An input box gathers the signals of a bottle table's sensors. It has to hang on the table's side, below a lengthwise tube.

- Datum: the box's middle.
- Box: 230 mm wide, 104 mm high, 46 mm deep, about 0.85 kg. It has a flat back and two M5 screws, 127 mm to the left and right of the datum. Its ears end 135 mm out.
- Tube: its flat outer face, 40 mm high, is centred 75 mm above the datum and runs past on both sides. It lies in the plane of the part's back.
- An M8 hexagon screw that holds the table's side post sits behind, 15 mm to the left of the datum and 20 mm above it. It must be reachable with a socket when the box is off.
- The box must come off from the front alone.

The box is light and flat-backed, so a flat plate is enough. It is 4 mm S235, laser-cut, with no bends.

The plate is 280 mm wide, 5 mm beyond the box's ears on each side. Its lower edge is level with the box's bottom, 52 mm below the datum, so cables can leave downward freely. Its upper edge is 75 mm above the datum, at the middle of the tube's face. The 20 mm overlap lies flat on the tube and is welded along its edge.

The box is fitted from the front, and 4 mm is less than the M5 screw's diameter. The two fixing holes are therefore 7 mm, for rivet nuts.

A 26 mm hole lies in front of the post's M8 screw and lets a 13 mm socket through. Without it, the post could not be taken off once the plate is welded on.

The part in FreeCAD (millimetres):

```python
"""Sensor box plate."""

import FreeCAD as App
import Part
from FreeCAD import Vector

RIVET_HOLE = {5: 7, 6: 9, 8: 11, 10: 13}  # a wall thinner than its screw gets a rivet nut


def grid(xs, ys):
    return [(x, y) for x in xs for y in ys]


def both(v):
    return (-v, v)


TABLE_T = 4
SIDE_POST_X = (3195, 4035)
WEB_SCREW_Z = (770, 920)
TRUNK_Z = 825
SENSOR_BOX, SENSOR_BOX_SIZE, SENSOR_BOX_SCREWS = (4050, 750), (230, 104, 46), grid(both(127), [0])


def oblong(x0, x1, y0, y1):
    return [(x0, y0), (x1, y0), (x1, y1), (x0, y1)]


def holes(d, points, depth, z=0):
    """Holes along z, from height z upward."""
    return [Part.makeCylinder(d / 2, depth, Vector(x, y, z)) for x, y in points]


def plate(points, t, *drilled):
    """A flat piece; drilled: (diameter, places) for each size of hole."""
    outline = Part.makePolygon([Vector(x, y, 0) for x, y in [*points, points[0]]])
    piece = Part.Face(outline).extrude(Vector(0, 0, t))
    for d, places in drilled:
        piece = piece.cut(holes(d, places, t))
    return piece


wide, high, _ = SENSOR_BOX_SIZE
post_screw = (SIDE_POST_X[1] - SENSOR_BOX[0], WEB_SCREW_Z[0] - SENSOR_BOX[1])  # a socket reaches it through the plate

result = plate(oblong(*both(wide / 2 + 25), -high / 2, TRUNK_Z - SENSOR_BOX[1]), TABLE_T, (RIVET_HOLE[5], SENSOR_BOX_SCREWS), (26, [post_screw]))
Part.show(result)
```
